- Hinge pin at the root of a gripper finger's driven link.
- Datum: the middle of the finger, measured along the pin.
- The link turns on two bronze bushes of 6 mm H7 bore, each reaching from 2.5 to 10.5 mm on its side.
- Aluminium frames carry the pin on both sides, in 6 mm H7 holes from 10.65 to 15 mm.
- Plastic covers lie on the frames' outer faces, with 4.5 mm holes on the pin's axis. They have to be held there.
- Load in a grip: up to 1,090 N across the pin, shared by the two bushes, and for moments twice that, when one finger alone bears on something fixed. The link swings through 49°.
- A depot fitter must be able to slide the pin out with hand tools.
- 1,000 a year, for dry and dusty rooms.

The pin has to slide out for repairs, so it is a plain turned bar of 5.96 mm, without head or shoulder, and 30 mm long to end flush with the frames. Each end has an M4 thread, 8 mm deep. The screws that hold the covers thus also keep the pin in place, and no clips are needed.

Bending decides the material. Half of the load, 545 N, acts 6.3 mm from the middle of the frame's hole, which makes 3.4 N m. The thread leaves a tube of 5.96 by 4 mm there, with a section modulus of 16.6 mm³, so the stress is about 205 MPa, and 410 MPa at twice the load. Soft stainless steel would yield there; heat-treated 42CrMo4 has room. Chamfers of 0.3 mm lead the pin through four bores in a row.

The part in OpenSCAD (millimetres):

```openscad
// Root pin.

$fn = 96;

RUN = 0.04;  // play of a running fit
BLIND = 2;  // depth of a blind thread, in diameters
LEAD_IN = 0.3;
RUN_OUT = 1.6;  // pitches of plain hole under a blind thread
PITCH = [[2.5, 0.45], [3, 0.5], [4, 0.7]];
BUSH_FLANGE = 0.5;
ROOT_BUSH = [6, 8, 7.5, 11, BUSH_FLANGE];
WALL = 2;
EAR_Z = 17;
FRAME_EAR = EAR_Z - WALL;
ROOT_PIN = [ROOT_BUSH[0], 4, FRAME_EAR];
eps = 0.01;

// A blind thread, with the tap drill's run-out under it.
// It goes down from the origin.
module tapped_hole(d, depth) {
    pitch = lookup(d, PITCH);
    drilled = depth + RUN_OUT * pitch;
    translate([0, 0, -depth])
        cylinder(h = depth + eps, d = d);
    translate([0, 0, -drilled])
        cylinder(h = drilled + eps, d = d - pitch);
}

// It slides through both frames, and a screw in each end ties the shells to it.
module root_pin(d, thread, half) {
    r = (d - RUN) / 2;
    difference() {
        hull() {
            cylinder(h = 2 * half, r = r - LEAD_IN, center = true);
            cylinder(h = 2 * (half - LEAD_IN), r = r, center = true);
        }
        for (end = [0, 1])
            mirror([0, 0, end])
                translate([0, 0, half])
                    tapped_hole(thread, BLIND * thread);
    }
}

root_pin(ROOT_PIN[0], ROOT_PIN[1], ROOT_PIN[2]);
```
